Inside a drone's hull, two flat copper busbars at up to 61 V must stand above one another on a metal floor, insulated from it and from each other. Measured from the floor, the lower bar's underside is at 26 mm and the upper one's at 58 mm; the lower bar has a 44.5 mm centre opening and two M3 clearance holes at radius 27, the upper a 20 mm opening and two such holes at radius 16, all on the x axis, while the floor offers three M3 clearance holes at radius 27, at 30°, 150° and 270°. Tightening a terminal nut twists a bar with about 5 N m; 100 holders are needed a year.

One stepped post can carry both bars. The lower bar drops over the upper part and rests on a shoulder at 26 mm; the upper bar lies on the top at 58 mm. The post is 64 mm across below and 44 mm above, which leaves 0.25 mm round it in the lower bar's opening.

PA12 insulates and takes thread-forming screws. A hundred a year don't justify a mould, so it is sintered, which also allows the hollow inside without a core.

All screws are 2.9 mm tapping screws in 2.3 mm holes, 10 mm deep, so no inserts are needed. A 5 N m twist puts about 5 / 0.032 = 156 N on each of the upper bar's two screws.

The middle is hollowed to a 3 mm wall between the solid zones that hold the screws. A cone leads to the 20 mm hole in the top, so loose powder runs out.

The model, in CadQuery:

```python
"""Busbar holder."""

import cadquery as cq

ARM_Z = 681
PILOT = 2.3  # for 2.9 tapping screws
HULL_H = 78
FLOOR_TOP = ARM_Z - HULL_H / 2
PLUS_Z = 668
MINUS_Z = 700
HOLDER_D = 44
HOLDER_FOOT_D = 64
HOLDER_SCREW_R = 27
MINUS_SCREW_R = 16

plus, minus = PLUS_Z - FLOOR_TOP, MINUS_Z - FLOOR_TOP

part = (
    cq.Workplane("XZ")
    .polyline([
        (HOLDER_D / 2, 0),
        (HOLDER_FOOT_D / 2, 0),
        (HOLDER_FOOT_D / 2, plus),
        (HOLDER_D / 2, plus),
        (HOLDER_D / 2, minus),
        (10, minus),
        (10, minus - 12),
        (HOLDER_D / 2 - 3, minus - 20),
        (HOLDER_D / 2 - 3, 6),
    ])
    .close()
    .revolve(360, (0, 0), (0, 1))
)

for count, radius, start, z, way in (
    (3, HOLDER_SCREW_R, 30, 0, 10),
    (2, HOLDER_SCREW_R, 0, plus, -10),
    (2, MINUS_SCREW_R, 0, minus, -10),
):
    screws = (
        cq.Workplane("XY", origin=(0, 0, z))
        .polarArray(radius, start, 360, count)
        .circle(PILOT / 2)
        .extrude(way)
    )
    part = part.cut(screws)

result = part
```
